A robot hand has five air actuators that pull on cords, and one design of cord end should serve them all: 100 pieces a year.

- Actuator side: an M4 male thread. On the four finger cylinders it enters by 10 mm. On the wrist's muscle the depth also sets the cord's length, anywhere from 4.5 to 10.5 mm.
- Cord side: a looped 0.6 mm cord at 40 N, or a looped 1 mm cord at 430 N. The loop goes round a 2 mm hardened pin, 6 mm long.
- The cord pulls along the thread's axis.
- On the fingers, it may reach 9 mm beyond the rod's end. A fixed plate lies 8 mm from the axis.
- Cords are replaced on site.

The part is a round rod with a thread in one end and a fork at the other. Brass C360 cuts quickly and taps cleanly, which counts at 100 a year. It is turned from 6.35 mm bar, then slotted and cross-reamed.

The thread is 11 mm deep, so the muscle's rod can go in the full 10.5 mm. The tapping drill runs to 12.3 mm at full diameter. Its point, which the model leaves out, goes 1 mm deeper and ends 0.2 mm short of the slot. Should it break through, the wall round it still has 23 mm² and carries 430 N at 19 MPa. The whole piece is 18 mm long, which puts its end 8 mm beyond a finger's rod.

The slot is 1.6 mm wide and 4.5 mm deep, enough for the 1 mm cord to pass round the pin. The pin's hole is 2.03 mm, so the pin slips in and is held with adhesive. A new cord is threaded round it in place, through the 1.3 mm left behind it.

At 430 N the two cheeks, less the hole, have about 12 mm² and carry 35 MPa. The pin is in double shear at 430 / (2 × 3.14) = 68 MPa.

The model, in OpenSCAD:

```openscad
// Tendon clevis. A fork whose pin takes the bight of the muscle's cord, or the spliced eye of a finger's cord.

$fn = 96;
eps = 0.01;

M4 = 4;
PIN_FREE = 2.03;
LEAD_IN = 0.3;

CLEVIS_D = 6.35;
CLEVIS_L = 18;
CLEVIS_THREAD = 11;
CLEVIS_DRILL = 12.3;
CLEVIS_EYE = 15.8;
CLEVIS_SLOT = [1.6, 4.5];

// A rod along z, chamfered at both ends.
module rod(d, l, c) {
    hull() {
        cylinder(d = d - 2 * c, h = l);
        translate([0, 0, c])
            cylinder(d = d, h = l - 2 * c);
    }
}

module clevis() {
    difference() {
        rod(CLEVIS_D, CLEVIS_L, LEAD_IN);

        // Thread and its tap drill
        translate([0, 0, -eps])
            cylinder(d = M4, h = CLEVIS_THREAD + eps);
        translate([0, 0, -eps])
            cylinder(d = M4 - 0.7, h = CLEVIS_DRILL + eps);

        // Slot of the fork
        translate([-CLEVIS_D, -CLEVIS_SLOT[0] / 2, CLEVIS_L - CLEVIS_SLOT[1]])
            cube([2 * CLEVIS_D, CLEVIS_SLOT[0], CLEVIS_SLOT[1] + eps]);

        // Pin hole through both cheeks
        translate([0, 0, CLEVIS_EYE])
            rotate([90, 0, 0])
                cylinder(d = PIN_FREE, h = CLEVIS_D + 2 * eps, center = true);
    }
}

clevis();
```
